- Carries a belt-drive motor in a robot arm and lets the belt be tensioned. Two per robot, 2,000 a year; one design for both places.
- Datum: motor axis, mm.
- Motor on top: 40 square, pilot 30, four M4 screws from above on a 46 circle, at 45°.
- Supporting wall below: 9 thick, along x, middle at y 25; M4 threads at x ±22.
- A second motor stands alongside, its near face at y -24.
- Below, a pulley and belt run close under the plate, so no more than 2 may stick out there. In one place a brake hangs from two M3 spacers at x ±24.5, y 0.
- The belt loads the shaft with up to 110 N, which leans from x away from the wall, by 12° in one place and 26° in the other. It needs ±1.5 of adjustment along x.

What moves for tension is the whole motor, so the plate slides on its wall. Two slots, 4.5 mm wide, give ±1.5 mm along x.

It is a flat 57 × 50 mm piece of 4 mm S235, laser-cut, tapped and zinc-plated. Steel lets the motor's M4 screws hold in 4 mm of thread, so they come from above and no nut hangs in the belt's way. Two M3 threads for the brake's spacers are in every plate, which keeps it to one part number.

The edge away from the wall ends at y -20, level with the motor, and leaves 4 mm to the neighbour. The bore is 30.2 mm for the 30 mm pilot.

The belt pulls 25 mm off the screw line. At 26° it pulls 99 N along x and 48 N away from the wall. Each screw sees 50 N along, and the worse one 99 × 25 / 44 + 48 / 2 = 80 N across, 94 N together. An M4 clamped with some 3 kN holds about 450 N by friction.

The model, in OpenSCAD:

```openscad
// Motor plate. The slots set the belt's tension.

$fn = 96;

M4_CLEARANCE = 4.5;

SMALL_MOTOR_SIDE = 40;
SMALL_MOTOR_PILOT = 30;
SMALL_MOTOR_CIRCLE = 46;
SMALL_MOTOR_SCREW = 4;
WALL_OFF = 25;
MOTOR_PLATE = 4;
SLOTS = [-22, 22];
BRAKE_SCREWS = [[-24.5, 0], [24.5, 0]];

// Places on a bolt circle.
module ring(circle, count, start = 0) {
    for (k = [0 : count - 1])
        rotate(start + 360 * k / count)
            translate([circle / 2, 0])
                children();
}

module oblong(xs, ys, radius) {
    offset(r = radius)
        offset(delta = -radius)
            translate([xs[0], ys[0]])
                square([xs[1] - xs[0], ys[1] - ys[0]]);
}

module slot(length, d) {
    hull()
        for (x = [-length / 2, length / 2])
            translate([x, 0])
                circle(d = d);
}

linear_extrude(height = MOTOR_PLATE)
    difference() {
        oblong([SLOTS[0] - 6.5, SLOTS[1] + 6.5], [-SMALL_MOTOR_SIDE / 2, WALL_OFF + 5], radius = 3);
        circle(r = SMALL_MOTOR_PILOT / 2 + 0.1);
        for (x = SLOTS)
            translate([x, WALL_OFF])
                slot(3, M4_CLEARANCE);
        ring(SMALL_MOTOR_CIRCLE, 4, 45)
            circle(d = SMALL_MOTOR_SCREW);
        for (p = BRAKE_SCREWS)
            translate(p)
                circle(d = 3);
    }
```
